- Protects the wires where they pass from an arm tube into a milled aluminium motor pod, which shakes in flight.
- The way through the pod is 21 x 11 mm with 5 mm corners. Measured from the tube's stop, it is 22 mm long at its middle and opens into the controller's room.
- At the stop sits the arm tube, 28 mm inside; the way's centre lies 1 mm above the tube's axis.
- 17 mm from the stop, an 8 mm hole in the way's floor drains water and lets a lamp lead out.
- A plug of 15.6 x 8 mm with rounded edges must pass during assembly, and the loom is pulled through from the pod toward the tube.
- 600 a year.

The plug decides the wall. The way is only 11 mm high, so I take 0.8 mm a side with 0.1 mm of fit, which leaves a passage of 19.2 x 9.2 mm: 1.2 mm more than the plug's height.

A collar of 23 x 13 mm and 1.5 mm thick, on the tube's side, bears on the stop and sets the depth. Pulling the loom toward the tube drags the liner off that stop, so it is glued in. The collar fits inside the 28 mm tube, so the tube's end doesn't touch it. Its inner edge is rounded to 1 mm, because that is where the wires bend over it.

The sleeve is 22 mm long and ends level with the controller's room. An 8.4 mm hole over the pod's drain keeps the drain and the lamp lead's way open.

PA12 printed in powder gives this thin oblong sleeve and its collar in one piece, with no mould.

The model, in CadQuery:

```python
"""Pod liner. Lines the pod's wire way; its collar lies inside the tube.
The origin is where the rotor's axis meets the tube's; x points from the tube toward the motor, z up, and the tube's stop is at x = -60."""

import cadquery as cq

LINER_T = 1.5
POD_STOP = -60
DISH_R = 41
DISH_LOW = 1
DISH_RIM = 3
WIRE_WAY = (21, 11)
WIRE_WAY_R = 5
POD_LINER_T = 0.8
DRAIN_X, DRAIN_D = -43, 8  # the lamp's plug passes, and then a bush lines the hole


def wire_way(inward):
    width, height = WIRE_WAY[0] - 2 * inward, WIRE_WAY[1] - 2 * inward
    return cq.Sketch().rect(width, height).vertices().fillet(WIRE_WAY_R - inward).reset()


end_view = cq.Workplane("YZ", origin=(POD_STOP, 0, DISH_LOW))

sleeve = end_view.placeSketch(wire_way(0.1)).extrude(DISH_RIM - DISH_R - POD_STOP)
collar = end_view.placeSketch(wire_way(-1)).extrude(-LINER_T)
bore = end_view.placeSketch(wire_way(0.1 + POD_LINER_T)).extrude(-POD_STOP, both=True)
drain = (
    cq.Workplane("XY", origin=(DRAIN_X, 0, DISH_LOW))
    .circle((DRAIN_D + 0.4) / 2)
    .extrude(-10)
)

liner = sleeve.union(collar).cut(bore)
liner = (
    liner.faces("<X")
    .wires(cq.selectors.LengthNthSelector(0))
    .edges()
    .fillet(1)
    .cut(drain)
)

result = liner
```
